A pattern wheel in a stage light has eight plug-in holders, 45 degrees apart. Each slides in from the rim and must be held down at its inner end, yet come out by hand. One part should hold all eight. Radii are from the wheel's axis.

- The part is clamped between two pads 19 mm across, by two M3 screws on a 6 mm radius, round a 5 mm shaft. One pair of holders lies at right angles to the screws.
- The lower pad is 1.5 mm thick. Each holder's tongue is 6 mm wide and 1.8 mm thick from radius 18 outward, and slopes down to its tip at 11.5.
- Holding force: 5 to 10 N each.
- To free a holder, it is tipped about its tongue's tip until it has risen 0.7 mm at radius 39.
- Air up to 75 °C, 2,000 a year.

Eight separate springs would need eight fixings. A single star, laser-cut from 0.4 mm stainless spring steel 301 and tumbled, needs only the two screws that are there already.

Each finger is 5 mm wide and ends at radius 19, just past the point where the tongue reaches full height. The tongue is 0.3 mm thicker than the pad, so it lifts the finger by that much, 8.5 mm from the clamped edge. The force is 3 x 193,000 x (5 x 0.4³ / 12) x 0.3 / 8.5³ = about 7.5 N, and the stress at the root about 480 MPa.

Tipping a holder out raises the finger by a further 0.7 x 6.5 / 27.5 = 0.17 mm. The stress then reaches about 750 MPa, so the strip must be ordered hard-rolled, with a yield near 1,000. The fingers' corners are rounded, so they do not catch.

The part in CadQuery (millimetres):

```python
"""Finger spring."""

import cadquery as cq

CLEAR = {3: 3.4, 4: 4.5, 5: 5.5, 6: 6.6}
MOTOR_SHAFT = 5
HUB_D = 18
HUB_HOLES = [(0, 6), (0, -6)]
GOBOS = 7
GOBO_ANGLES = [k * 360 / (GOBOS + 1) for k in range(GOBOS + 1)]
FINGER_R, FINGER_WIDTH, FINGER_THICK = 19, 5, 0.4

finger = (
    cq.Workplane("XY")
    .center(FINGER_R / 2, 0)
    .rect(FINGER_R, FINGER_WIDTH)
    .extrude(FINGER_THICK)
    .edges("|Z")
    .fillet(1)
)

spring = cq.Workplane("XY").circle(HUB_D / 2).extrude(FINGER_THICK)
for angle in GOBO_ANGLES:
    spring = spring.union(finger.rotate((0, 0, 0), (0, 0, 1), angle))

result = (
    spring.faces(">Z")
    .workplane(origin=(0, 0, 0))
    .hole(MOTOR_SHAFT + 0.4)
    .faces(">Z")
    .workplane(origin=(0, 0, 0))
    .pushPoints(HUB_HOLES)
    .hole(CLEAR[3])
)
```
